- Job: give the underside of a telescope's turntable a smooth running track.
- The turntable is a flat, painted MDF disc, 510 mm in diameter and 15 mm thick. All radii are from its centre.
- It rides on three fixed PTFE pads, 25 mm in diameter, centred at 221 mm radius. Each presses with about 72 N.
- The centre pivot lets the turntable wander 0.25 mm to any side.
- Six countersunk screws lie flush in the underside. Their heads are 10 mm across and centred at 177 to 201 mm radius. They must stay within reach of a screwdriver.
- Turned by hand through full circles, dry, in dew and dust.
- Quantity: 3,000 a year.

Paint on MDF would wear under the pads, so the track is a separate ring of phenolic laminate: hard, smooth, and a good partner for PTFE. The board backs it everywhere, so 1 mm is thick enough, and it is glued on.

The pads sweep from 208.5 to 233.5 mm radius. I make the ring 414 mm inside and 470 mm outside, which is 207 to 235 mm in radius. That leaves 1.5 mm at each edge, enough for the 0.25 mm of pivot play and some error in gluing. The inner edge also just clears the outermost screw heads, which reach 206 mm, so the screws can be tightened with the ring in place.

It has no holes or joints that a pad could catch on. A router cuts both circles from sheet in one set-up.

CAD program (CadQuery, mm):

```python
"""Azimuth race."""

import cadquery as cq

RACE_D, RACE_BORE, RACE_T = 470, 414, 1  # the hard face under the turntable that runs on the pads

result = cq.Workplane("XY").circle(RACE_D / 2).circle(RACE_BORE / 2).extrude(RACE_T)
```
